- Carries the two folding blades of a 1,450 mm drone rotor, and rocks on a pin across the shaft.
- Datum: the pin's axis. Y runs along the blades, Z away from the motor.
- Pin: 8 mm, in ears 36.2 mm apart, with two lined bushes 10 mm outside, 9.5 mm long, with 1 mm flanges.
- Stops below, within Y ±25, are set for a flat face at Z −9. The motor's cover is at Z −19.8; the bar rocks 3° each way.
- Blade pivots: Y ±52. The roots are 34 mm wide and 12 mm thick, on washers at Z 2. M10 bolts come from above and end at Z −11.
- Blades fold flat, and must stop at about 90°.
- Loads: 850 N of thrust, 6.5 kN outward from each blade, up to 215 N m of bending.
- 480 a year.

At the pin bore the bar is 34 mm wide and 18 mm deep, with a 10 mm hole through it. The full 215 N m gives 141 MPa and the blades' pull adds 24 MPa, so it is milled from 7075, which leaves room for fatigue there.

The outer foot of each rib sets the depth of the ends. At Y ±34.5 the top steps down to Z 2. If the underside stepped from Z −9 to Z −12 at the same place, only 34 × 11 mm would be left between sharp corners. The bending is still 200 N m there and would give 292 MPa, and the pull would add 17 MPa, which leaves no room for fatigue. So the flat underside ends at Y ±29, with a 3 mm radius that starts just beyond the stops, the ends drop to Z −14, and the ribs' feet have a 1.5 mm radius inside and out. The section is then 16 mm deep and carries 150 MPa, and the ends still clear the motor's cover by 2 mm at full tilt.

The 34 mm width plus the bushes' flanges fills the ears with 0.2 mm of play. The underside is flat at Z −9 for the stops. Beyond them the ends drop to Z −14, which gives the M10 bolts 13 mm of thread and still clears the motor's cover at full tilt.

Two ribs rise to Z 15, their outer faces 17.5 mm from the pivots. A blade root is 17 mm from pivot to side, so it turns freely and comes to rest on the rib at about 92°. The bar is milled from above and below, then reamed across for the bushes.

The part in CadQuery (millimetres):

```python
"""Hub bar. It rocks on the teeter pin, in two lined bushes; its two ribs stop the folded blades."""

import cadquery as cq

LEAD_IN = 0.5
BAR_W, BAR_HALF, BAR_BOSS_Z, BAR_PAD_Z, BAR_RIB, BAR_RIB_Z = 34, 9, -14, 2, (29, 34.5), 15
BAR_FOOT_R, BAR_STEP_R = 1.5, 3  # radii at the ribs' feet and at the underside's steps, against fatigue
TEETER_BUSH = (10, 9.5, 15, 1)
PIVOT_R = 52
UP = (True, True, False)
SIDES = (1, -1)

PIVOTS = [(0, s * PIVOT_R) for s in SIDES]

near, far = BAR_RIB
bar = (
    cq.Workplane("XY", origin=(0, 0, BAR_BOSS_Z))
    .slot2D(2 * PIVOT_R + BAR_W, BAR_W, 90)
    .pushPoints(PIVOTS)
    .circle(10 / 2)
    .extrude(BAR_PAD_Z - BAR_BOSS_Z)
)
bar = bar.union(
    cq.Workplane("XY", origin=(0, 0, BAR_PAD_Z)).box(BAR_W, 2 * far, BAR_RIB_Z - BAR_PAD_Z, centered=UP)
)
for z in (BAR_HALF, -BAR_HALF - BAR_RIB_Z):
    bar = bar.cut(cq.Workplane("XY", origin=(0, 0, z)).box(BAR_W, 2 * near, BAR_RIB_Z, centered=UP))

for z, radius in ((BAR_PAD_Z, BAR_FOOT_R), (BAR_HALF, BAR_FOOT_R), (-BAR_HALF, BAR_STEP_R)):
    bar = bar.edges("|X").filter(lambda e: abs(e.Center().z - z) < 0.01).fillet(radius)

bar = bar.cut(cq.Workplane("YZ").circle(TEETER_BUSH[0] / 2).extrude(BAR_W / 2, both=True))
bar = bar.faces("<X or >X").edges(cq.selectors.RadiusNthSelector(-1)).chamfer(LEAD_IN)

result = bar
```
